This is the face that grips a silicon wafer, 150 or 200 mm across, by its back.

It is glued with conductive epoxy onto a flat aluminium hub, 48 mm in diameter, whose face is 3 mm below the wafer. In the hub's centre is a hollow M4 screw with a 7 mm head, 0.5 mm below the hub's face. Vacuum, 80 kPa below atmosphere, comes up through the screw's 1.6 mm bore. A 3 mm hexagon key must reach the screw from above, and when the screw is undone its head has to push against your piece and so jack the hub off its shaft. A robot blade passes close by, so stay within the hub's diameter.

Hold the wafer with at least 30 N. Do not scratch it, shed particles or let it charge. The face is wiped with dilute alcohol. Volume is 300 a year, plus spares.

Static-dissipative PEEK is softer than silicon, stands alcohol and drains charge into the hub. The pad is a turned disc, 48 mm in diameter and 3 mm thick, lapped flat because a vacuum seal on a bare wafer depends on it.

Suction has to spread from the centre. Six ring grooves, 1 mm wide at 1.5 mm pitch, fill the outer part, with one more at 5 mm radius. Three spokes, 2 mm wide, join them to the middle. The rings alone cover 700 mm², so 80 kPa holds 56 N. The narrow lands between them support the wafer closely. Grooves are 0.4 mm deep, which leaves 2.6 mm of body and little air to pump out.

Outside the last groove a plain land seals; it is 2 mm wide, 1.7 mm after the edge break.

The centre hole is 4 mm. It passes the key, which is about 3.5 mm over its corners, yet covers most of the screw's 7 mm head, so the head can jack against it.

CAD program (FreeCAD, mm):

```python
"""Chuck pad."""

import FreeCAD as App
import Part
from FreeCAD import Vector

EDGE_BREAK = 0.3
CHUCK_D = 48
PAD_T = 3
PAD_HOLE = 4
PAD_GROOVE_W, PAD_GROOVE_DEPTH, PAD_GROOVE_PITCH, PAD_GROOVE_COUNT, PAD_LAND, PAD_INNER_GROOVE_R = 1, 0.4, 1.5, 6, 2, 5
PAD_GROOVES_R = sorted([PAD_INNER_GROOVE_R, *[(CHUCK_D - PAD_GROOVE_W) / 2 - PAD_LAND - k * PAD_GROOVE_PITCH for k in range(PAD_GROOVE_COUNT)]])
PAD_SPOKES, PAD_SPOKE_W = (90, 210, 330), 2

pad = Part.makeCylinder(CHUCK_D / 2, PAD_T)
pad = pad.makeChamfer(EDGE_BREAK, [e for e in pad.Edges if e.CenterOfMass.z > PAD_T - 0.01])

# rings and spokes spread the vacuum inside the sealing land
floor = Vector(0, 0, PAD_T - PAD_GROOVE_DEPTH)
grooves = []
for r in PAD_GROOVES_R:
    ring = Part.makeCylinder(r + PAD_GROOVE_W / 2, PAD_GROOVE_DEPTH, floor)
    ring = ring.cut(Part.makeCylinder(r - PAD_GROOVE_W / 2, PAD_GROOVE_DEPTH, floor))
    # the seams of the ring walls fall inside the first spoke
    grooves.append(ring.rotated(Vector(0, 0, 0), Vector(0, 0, 1), PAD_SPOKES[0]))
for angle in PAD_SPOKES:
    spoke = Part.makeBox(PAD_GROOVES_R[-1], PAD_SPOKE_W, PAD_GROOVE_DEPTH, floor - Vector(0, PAD_SPOKE_W / 2, 0))
    grooves.append(spoke.rotated(Vector(0, 0, 0), Vector(0, 0, 1), angle))
pad = pad.cut(grooves[0].multiFuse(grooves[1:]).removeSplitter())

pad = pad.cut(Part.makeCylinder(PAD_HOLE / 2, PAD_T + 2, Vector(0, 0, -1)))

result = pad.removeSplitter()
Part.show(result)
```
